Behind the rear bearing of a servo motor is a chamber with a sensor board, which needs a removable cover: splash-tight to IP64, stiff enough for knocks in a machine tool, and bonded to earth through its screws. The chamber's rim is 113.6 mm wide and 114.3 high, with 21 mm corner radii and walls 3 mm thick. M3 threads, 8 deep, stand in its four corners on a 96 mm square, whose middle lies 0.35 mm below the rim's. The columns round them bulge into the mouth with a radius of 4.4 mm. Between cover and rim lies a sponge gasket 1.5 mm thick, which should be squeezed to 1 mm and no further, however hard the screws are driven. The screws are M3 x 8 pan heads on toothed washers and shouldn't stand proud. Under the chamber's top wall two screw pads, 8 mm wide and 54 mm apart, end 2 mm short of the rim's plane; apart from them and their screws, nothing inside comes within 8 mm of it. The motor is made 5,000 times a year.

The earth bond calls for metal, and the stops, lip and hollow call for a casting: A380, die cast to size with its holes, then painted, with no machining.

At each screw a stop stands 1 mm below the gasket face. The screws clamp it metal on metal, so the gasket always ends at 1 mm and the screws don't loosen as the sponge relaxes. A lip enters the chamber's mouth by 1 mm, which leaves 1 mm to the screw pads, with 0.4 mm of play; it places the cover while the screws are started and keeps the gasket from creeping inward.

The cover is 5 mm high with a 2.2 mm face, hollowed from inside. Its corners are lowered to 2 mm, which brings the screw heads level with the face. An 8 mm screw then has 4.5 mm of thread in the rim, 1.5 diameters. The outer edge is rounded to 3.5 mm.

CAD program (CadQuery, mm):

```python
"""Rear cover. z = 0 is its gasket face, 1 mm off the chamber's rim, and Z points out of the chamber.
X and Y start from the middle of the four screws, with Y up."""

import cadquery as cq

BODY = 115
DRAFT = 2
GASKET_FITTED = 1
CLEAR = {3: 3.4, 4: 4.5, 5: 5.5}
REAR_R = 21
REAR_TAPER = 0.7
REAR_WALL = 3
COVER_SCREWS = 96
COLUMN_D = 8.8
COVER_H, COVER_EDGE_R, COVER_SEAT = 5, 3.5, 2
MOUTH_R = 4  # corners of the chamber's mouth
CAP_WALL = 2.2  # thickness of the face


def corners(width, length):
    return [(sx * width / 2, sy * length / 2) for sx, sy in ((1, 1), (-1, 1), (-1, -1), (1, -1))]


COVER_PLACES = corners(COVER_SCREWS, COVER_SCREWS)


def rounded_rects(places, width, length, radius):
    return cq.Sketch().push(places).rect(width, length).reset().vertices().fillet(radius).reset()


def corner_lobes(places, radius):
    """A round end about each corner screw, running out through both sides of its corner."""
    centres = [(x + 2 * radius * x / abs(x), y + 2 * radius * y / abs(y)) for x, y in places]
    return rounded_rects(centres, 6 * radius, 6 * radius, radius)


def gasket_stops(outline, places, screw):
    """The corners of a cap that bear metal on metal round its screws; the gasket runs inside them."""
    lobes = corner_lobes(places, 0.4 * CLEAR[screw])
    return (
        cq.Workplane("XY")
        .placeSketch(outline)
        .extrude(-GASKET_FITTED, taper=DRAFT + 1)
        .intersect(cq.Workplane("XY").placeSketch(lobes).extrude(-GASKET_FITTED, taper=DRAFT + 1))
    )


def rear_outline():
    """The outline of the chamber's rim. Its sides and bottom have drawn in by their draft; the top stays level."""
    return rounded_rects([(0, REAR_TAPER / 2)], BODY - 2 * REAR_TAPER, BODY - REAR_TAPER, REAR_R)


def rear_opening(inset=0.0):
    """The mouth of the feedback chamber, between its four screw columns."""
    wall = REAR_WALL + MOUTH_R
    mouth = (
        rounded_rects(
            [(0, REAR_TAPER / 2)],
            BODY - 2 * REAR_TAPER - 2 * wall,
            BODY - REAR_TAPER - 2 * wall,
            REAR_R - wall,
        )
        .face(corner_lobes(COVER_PLACES, COLUMN_D / 2 + MOUTH_R), mode="s")
        .wires()
        .val()
    )
    return cq.Sketch().face(mouth.offset2D(MOUTH_R - inset)[0])


cover = (
    cq.Workplane("XY")
    .placeSketch(rear_outline())
    .extrude(COVER_H, taper=DRAFT + 1)
    .faces(">Z")
    .edges()
    .fillet(COVER_EDGE_R)
)

# Lowered corners, stops, locating lip and hollow
lowered = (
    cq.Workplane("XY", origin=(0, 0, COVER_H + 1))
    .placeSketch(corner_lobes(COVER_PLACES, COLUMN_D / 2))
    .extrude(COVER_SEAT - COVER_H - 1, taper=3 * DRAFT)
)
lip = cq.Workplane("XY").placeSketch(rear_opening(0.4)).extrude(-2, taper=3 * DRAFT)
hollow = (
    cq.Workplane("XY", origin=(0, 0, -2))
    .placeSketch(rear_opening(2.1))
    .extrude(COVER_H - CAP_WALL + 2, taper=3 * DRAFT)
    .faces(">Z")
    .edges()
    .fillet(0.6)
)
screw_holes = (
    cq.Workplane("XY", origin=(0, 0, -GASKET_FITTED))
    .pushPoints(COVER_PLACES)
    .circle((CLEAR[3] + 0.3) / 2)
    .extrude(COVER_SEAT + GASKET_FITTED, taper=DRAFT)
)

result = (
    cover.cut(lowered)
    .union(gasket_stops(rear_outline(), COVER_PLACES, 3))
    .union(lip)
    .cut(hollow)
    .cut(screw_holes)
)
```
